On our barn robot, four upright M24 bolts couple the blade to its lift carriage, two low down and two higher up. Your piece concerns the upper two, which stand 472 mm apart. Hydraulic cylinders on the left and right pull these two couplings away from each other, and we want that force taken directly from bolt to bolt.

Measured from the line through both bolts:
- guide posts stand 43 mm behind it
- the blade's back is 68 mm ahead of it
- the couplings' flat undersides are level with each other, and the bolts' nuts go on below your piece

At the cylinders' relief pressure each side pulls outward with 16 kN, often many times an hour. Slurry splashes up here, and the piece comes off whenever the blade is unbolted. One per robot, 100 a year.

A straight pull between two bolts calls for a flat bar with two holes. I take S355 plate, 12 mm thick and 56 mm wide, laser-cut.

The weakest section is across a bolt hole: (56 − 25) × 12 = 372 mm², so 16 kN gives 43 MPa. That low stress suits a load that repeats all day. The full bar stretches only about 0.05 mm between the bolts. These must be well tightened, so that friction carries the 16 kN and the play in the holes isn't used up.

Holes of 25 mm let the M24 bolts through both sides without forcing. The bar runs 38 mm past each bolt's centre, which leaves 25 mm of steel behind the hole. Its half width of 28 mm clears the guide posts by 15 mm. Corners are rounded by 20 mm. It is powder coated, except where it is clamped, and held by the coupling bolts alone, so it drops off with their nuts.

CAD program (FreeCAD, mm):

```python
"""Tie bar. A tie between the upper hitch bolts: the wing cylinders pull these apart"""

import FreeCAD as App
import Part
from FreeCAD import Vector

CLEAR = {3: 3.4, 4: 4.5, 5: 5.5, 6: 6.6, 8: 9, 10: 11, 12: 13.5, 16: 16.5, 24: 25}  # clearance holes by thread
SIDES = (1, -1)  # left, right
HITCH_Y = 236
HITCH_R = 38
TIE_W, TIE_T = 56, 12

y = HITCH_Y

bar = Part.makeBox(TIE_W, 2 * (y + HITCH_R), TIE_T, Vector(-TIE_W / 2, -y - HITCH_R, 0))
corners = [e for e in bar.Edges if e.BoundBox.ZLength > TIE_T / 2]
bar = bar.makeFillet(20, corners)

holes = [Part.makeCylinder(CLEAR[24] / 2, TIE_T + 2, Vector(0, s * y, -1)) for s in SIDES]

result = bar.cut(holes)
Part.show(result)
```
